A small planetary stage has three pins that stick out of its carrier like pegs. This part ties their free ends together and keeps the planets on.

- Datum: the pins' shoulders.
- Pins: on a 33.6 mm circle at 40°, 160° and 280°. Beyond the 7 mm shoulder each has a 5.5 mm end, 2 mm long.
- Washers 13 mm across lie against this part at the datum.
- The sun gear, 18.4 mm over its teeth, is pushed through the middle during assembly and keeps turning there.
- A ring gear of 49.2 mm inside diameter surrounds it. A fixed plate stands 3 mm beyond the datum.
- Each pin carries up to 360 N along the pin circle, all three the same way round. The carrier bears this load; the free ends are joined to nothing but this part. The stage turns at 748 rpm in grease.
- 500 a year.

It is a flat ring, so I laser cut it from 2 mm C45 sheet. The thickness equals the length of the pin ends and leaves 1 mm to the fixed plate.

The 21 mm hole lets the sun's teeth through with 1.3 mm to spare all round. The outside is 44 mm, which clears the ring gear by 2.6 mm and leaves about 2.5 mm of steel outside each pin hole.

A laser-cut hole isn't round or well placed enough for a press fit. The three pin holes are therefore drilled and reamed in a jig to 5.47 mm, 0.03 mm under the pins. The ring is pressed down until it meets the shoulders, so the pins set the planets' end play, and no screws or clips are needed. The ring is held by nothing but the pins, so when they are loaded equally it moves round with them and takes no share: the carrier must hold each pin against the full 360 N. Only differences between the pins' loads reach the ring. Even with half of 360 N at a hole, the pressure would be 180 / (5.5 × 2) = 16 MPa.

The part in build123d (millimetres):

```python
"""Planet retainer."""

import math
from collections import namedtuple
from build123d import *

Holes = namedtuple("Holes", "name kind d at z depth blind seat", defaults=(False, None))


def polar(radius, angle):
    return radius * math.cos(math.radians(angle)), radius * math.sin(math.radians(angle))


def circle_of(diameter, count, start=0):
    return [polar(diameter / 2, start + 360 * k / count) for k in range(count)]


TIGHT = 0.03
EDGE = 0.3
PITCH = {3: 0.5, 4: 0.7, 6: 1, 8: 1.25}  # ISO 261 coarse threads
DRILL_POINT, REAM_STOCK, REAM_RUNOUT, TAP_RUNOUT = 140, 0.2, 0.6, 1.6  # the last in pitches
PLANETS = 3
PLANET_TURN = 40
MODULE_1 = 0.8
SUN_1 = 21
PLANET_1 = 21
ORBIT_1 = MODULE_1 * (SUN_1 + PLANET_1)
PINS_1 = circle_of(ORBIT_1, PLANETS, PLANET_TURN)
SPIDER_D = 44
PIN_1_END, RETAINER = 5.5, (21, SPIDER_D, 2)  # carrier and retainer are pressed home on the pins' shoulders


def corners(outline):
    """An outline as (radius, z), with its chamfers cut."""
    plain, out = [Vector(c[0] / 2, c[1]) for c in outline], []
    for k, (corner, here) in enumerate(zip(outline, plain)):
        if len(corner) > 2 and corner[2]:
            out += [here + (plain[j % len(plain)] - here).normalized() * corner[2] for j in (k - 1, k + 1)]
        else:
            out.append(here)
    return [(p.X, p.Y) for p in out]


def half_section(outline):
    with BuildSketch(Plane.XZ) as sketch:
        Polygon(*corners(outline), align=None)
    return sketch.sketch


def pilot_drill(holes):
    """Diameter and full depth of the drill that opens these holes."""
    if holes.kind == "tap":
        return round(holes.d - PITCH[holes.d], 1), abs(holes.depth) + TAP_RUNOUT * PITCH[holes.d] * holes.blind
    if holes.kind in ("ream", "bore"):
        return round(holes.d - REAM_STOCK, 1), abs(holes.depth) + REAM_RUNOUT * holes.blind
    return holes.d, abs(holes.depth)


def mouth_d(holes):
    """The diameter at which a hole's chamfer or countersink meets the face."""
    if holes.seat:
        return holes.seat[0] + EDGE * bool(holes.seat[1])
    return holes.d + (EDGE if holes.kind == "tap" else 2 * EDGE)


def cut_holes(*patterns):
    """Cuts patterns of holes out of the part that is being built."""
    for holes in patterns:
        depth, mouth = abs(holes.depth), mouth_d(holes)
        if holes.seat and holes.seat[1]:
            wall = [(holes.seat[0], EDGE / 2), holes.seat, (holes.d, holes.seat[1])]
        else:
            wall = [(holes.d, (mouth - holes.d) / 2)]
        core, deep = pilot_drill(holes)
        point = core / 2 / math.tan(math.radians(DRILL_POINT / 2))
        floor = [(core, depth), (core, deep), (0, deep + point)] if holes.blind else [(0, depth)]
        outline = [(0, 0), (mouth, 0), *wall, (holes.d, depth), *floor]
        section = half_section([(d, holes.z + math.copysign(z, holes.depth)) for d, z in outline])
        with Locations(*holes.at):
            add(Solid.revolve(section.face(), 360, Axis.Z), mode=Mode.SUBTRACT)


RETAINER_HOLES = Holes("planet pins", "ream", PIN_1_END - TIGHT, PINS_1, 0, RETAINER[2])

with BuildPart() as retainer:
    with BuildSketch():
        Circle(RETAINER[1] / 2)
        Circle(RETAINER[0] / 2, mode=Mode.SUBTRACT)
    extrude(amount=RETAINER[2])
    cut_holes(RETAINER_HOLES)

result = retainer.part
```
